- Removable rear wall of a pump box, with its mains and control sockets.
- Datum: middle of the lower edge, seen from the front; x right, z up, in mm.
- Box sides: 20 mm flanges, outer faces at x ±75, M3 nuts at x ±62, z 33 and 203.
- The top cover overhangs at z 233.5.
- Mains inlet: body 27.4 wide, 47.4 high, at (−25, 83), with M3 screws at x −45 and −5. Nobody can hold nuts behind it.
- Control socket: M16 body at (30, 83).
- Earth terminal: M4 at (−25, 133).
- Warm air from a 75 W supply and a compressor must leave above the sockets, through gaps no wider than 5 mm.
- 60 a year.

The flanges of the sides stiffen this wall, so it can stay flat: one laser-cut sheet of 1.5 mm steel, 150 by 233.3 mm, with no bends. Its top edge stops 0.2 mm under the cover.

The mains inlet gets a 28 by 48 mm opening and two pressed-in M3 nuts, so it is screwed on from outside. The control socket has a 16.3 mm hole and its own nut.

Seven slots, 80 by 4 mm at 8 mm pitch, sit above the sockets, where warm air collects. Together they open about 22 cm². The temperature inside is still to be tested.

Since the wall carries mains, it has its own earth screw in a 4.5 mm hole. The powder coat is masked there so the terminal touches steel. Four pan screws release the wall for service.

The model, in build123d:

```python
"""Box back, drawn in its place in the box.

The origin lies on the bench under the middle of the box's front, with y to the rear. The wall's outer face is at y 410,
and its lower edge, the brief's z 0, is at z 7.
"""

from dataclasses import dataclass, replace
from functools import cache
from build123d import *

RIGHT = (1, 0, 0)
BACK = (0, 1, 0)
UP = (0, 0, 1)
DOWN = (0, 0, -1)
SIDES = (-1, 1)
ADD, CUT = Mode.ADD, Mode.SUBTRACT
SHEET = 1.5
BOX_HALF = 75
BOX_DEPTH = 410
BOX_Z = (7, 242)
BOX_SCREW_X = 62
BOX_INLET_AT = (-25, 90)
BOX_SOCKET_AT = (30, 90)
BOX_BOND_AT = (-25, 140)


def facing(way, points):
    """Places whose z axis points along way."""
    return [Location(Plane(p, z_dir=way)) for p in points]


def frame(origin, x_dir, z_dir):
    return Location(Plane(origin, x_dir=x_dir, z_dir=z_dir))


def about(middle, half):
    return middle - half, middle + half


def prism(axis, span, corners, mode=ADD):
    """Extrudes an outline along x, y or z. A corner is (u, v) on the other two axes, or (u, v, radius)."""
    low, high = sorted(span)
    plane = {"x": Plane.YZ.offset(low), "y": Plane.XZ.offset(-high), "z": Plane.XY.offset(low)}[axis]
    with BuildSketch(plane) as outline:
        Polygon(*[corner[:2] for corner in corners], align=None)
        for u, v, *radius in corners:
            if radius and radius[0]:
                fillet(outline.vertices().sort_by_distance((u, v, 0))[0], radius[0])
    extrude(outline.sketch, amount=high - low, dir=plane.z_dir, mode=mode)


def slab(x, y, z, mode=ADD, radius=0, axis="z"):
    """A block between limits, with its edges along axis rounded."""
    span, u, v = {"x": (x, y, z), "y": (y, x, z), "z": (z, x, y)}[axis]
    prism(axis, span, [(u[0], v[0], radius), (u[1], v[0], radius), (u[1], v[1], radius), (u[0], v[1], radius)], mode)


def turned(profile, places=(Location(),), mode=ADD):
    """Revolves a profile of (radius, z) about the z axis of each place."""
    solid = Solid.revolve(Face(Wire.make_polygon([(r, 0, z) for r, z in profile])), 360, Axis.Z)
    add([solid.moved(place) for place in places], mode=mode)


def bored(d, depth, places, lead_in=0):
    """Flat-bottomed or through holes, from each place down."""
    mouth = [(d / 2 + lead_in, 0), (d / 2, -lead_in)] if lead_in else [(d / 2, 0)]
    turned([(0, 0), *mouth, (d / 2, -depth), (0, -depth)], places, CUT)


def hexagon(across_flats, z, mode=ADD):
    with BuildSketch(Plane.XY.offset(z[0])) as section:
        RegularPolygon(across_flats / 2, 6, major_radius=False)
    extrude(section.sketch, amount=z[1] - z[0], mode=mode)


def slots(plane, centres, length, width, depth, rotation=0):
    with BuildSketch(plane) as pattern:
        with Locations(*centres):
            SlotOverall(length, width, rotation=rotation)
    extrude(pattern.sketch, amount=-depth, mode=CUT)


CAP, SUNK, PAN, GRUB = "ISO4762", "ISO10642", "ISO7045", "ISO4026"
METRIC = {2: (0.4, 1.6, 2.4, 3.8, 4, 1.6, 1.5), 2.5: (0.45, 2.05, 2.9, 4.5, 5, 2.1, 2), 3: (0.5, 2.5, 3.4, 5.5, 5.6, 2.4, 2.5),
          4: (0.7, 3.3, 4.5, 7, 8, 3.1, 3), 5: (0.8, 4.2, 5.5, 8.5, 9.5, 3.7, 4)}
CLINCH_D = 4.2


@dataclass(frozen=True)
class Screws:
    """Like screws: each place lies where the head bears, with its z axis toward the driver."""
    standard: str
    d: float
    length: float
    places: list

    def on(self, *frames):
        return replace(self, places=[f * place for f in frames for place in self.places])

    def copies(self):
        return [place * make_screw(self.standard, self.d, self.length) for place in self.places]


def cleared(screws, counterbore=0, bevel=0):
    """Clearance holes, counterbored or countersunk by so much above the bearing face. A counterbore's rim may be bevelled."""
    _, _, hole, head, *_ = METRIC[screws.d]
    if screws.standard == SUNK:
        mouth = [(0, counterbore), (1.12 * screws.d + counterbore, counterbore), (hole / 2, hole / 2 - 1.12 * screws.d)]
    elif counterbore:
        r = head / 2 + 0.5
        rim = [(r + bevel, counterbore), (r, counterbore - bevel)] if bevel else [(r, counterbore)]
        mouth = [(0, counterbore), *rim, (r, 0), (hole / 2, 0)]
    else:
        mouth = [(0, 0), (hole / 2, 0)]
    turned([*mouth, (hole / 2, -screws.length), (0, -screws.length)], screws.places, CUT)


def shifted(places, z, flip=False):
    return [place * Pos(0, 0, z) * Rot(180 * flip, 0, 0) for place in places]


BOX_INLET = frame((BOX_INLET_AT[0], BOX_DEPTH, BOX_INLET_AT[1]), RIGHT, BACK)
BOX_SOCKET = frame((BOX_SOCKET_AT[0], BOX_DEPTH, BOX_SOCKET_AT[1]), RIGHT, BACK)
BOX_BOND = frame((BOX_BOND_AT[0], BOX_DEPTH, BOX_BOND_AT[1]), DOWN, BACK)
INLET_PATTERN = Screws(PAN, 3, 8, facing(UP, [(s * 20, 0, 3) for s in SIDES]))
BOX_INLET_SCREWS = replace(INLET_PATTERN, length=6).on(BOX_INLET)
BOX_BACK_SCREWS = Screws(PAN, 3, 5, facing(BACK, [(s * BOX_SCREW_X, BOX_DEPTH, z) for s in SIDES for z in (40, 210)]))
BOX_INLET_NUTS = shifted(BOX_INLET_SCREWS.places, -3 - SHEET, True)


def inlet_opening(place, depth):
    """For an IEC 60320 C14 inlet with fuse drawer and switch."""
    with BuildSketch(Plane(place)) as opening:
        RectangleRounded(28, 48, 3.2)
    extrude(opening.sketch, amount=-depth, mode=CUT)


@cache
def make_screw(standard, d, length):
    _, _, _, cap, pan, pan_h, key = METRIC[d]
    r = d / 2
    heads = {CAP: [(r, 0), (cap / 2, 0), (cap / 2, 0.9 * d), (0.45 * cap, d), (0, d)],
             PAN: [(r, 0), (pan / 2, 0), (pan / 2, 0.45 * pan_h), (0.29 * pan, pan_h), (0, pan_h)],
             SUNK: [(r, -0.62 * d), (1.12 * d, 0), (0, 0)], GRUB: [(r, 0), (0, 0)]}
    top = heads[standard][-1][1]
    with BuildPart() as screw:
        turned([(0, -length), (0.38 * d, -length), (r, 0.12 * d - length), *heads[standard]])
        if standard == PAN:
            cross = about(0, 0.09 * d), about(0, 0.45 * d)
            slab(*cross, (top - 0.45 * d, top), CUT)
            slab(*cross[::-1], (top - 0.45 * d, top), CUT)
        else:
            hexagon({CAP: key, SUNK: 0.65 * d, GRUB: d / 2}[standard], (top - 0.45 * d, top), CUT)
    return screw.part


with BuildPart() as back:
    slab(about(0, BOX_HALF), (BOX_DEPTH - SHEET, BOX_DEPTH), (BOX_Z[0], BOX_Z[1] - SHEET - 0.2), radius=2, axis="y")
    slots(Plane.XZ.offset(SHEET - BOX_DEPTH), [(0, 160 + 8 * k) for k in range(7)], 80, 4, SHEET)
    inlet_opening(BOX_INLET, SHEET)
    bored(16.3, SHEET, [BOX_SOCKET])
    bored(CLINCH_D, SHEET, BOX_INLET_NUTS)
    bored(METRIC[4][2], SHEET, [BOX_BOND])
    cleared(BOX_BACK_SCREWS)

result = back.part
```
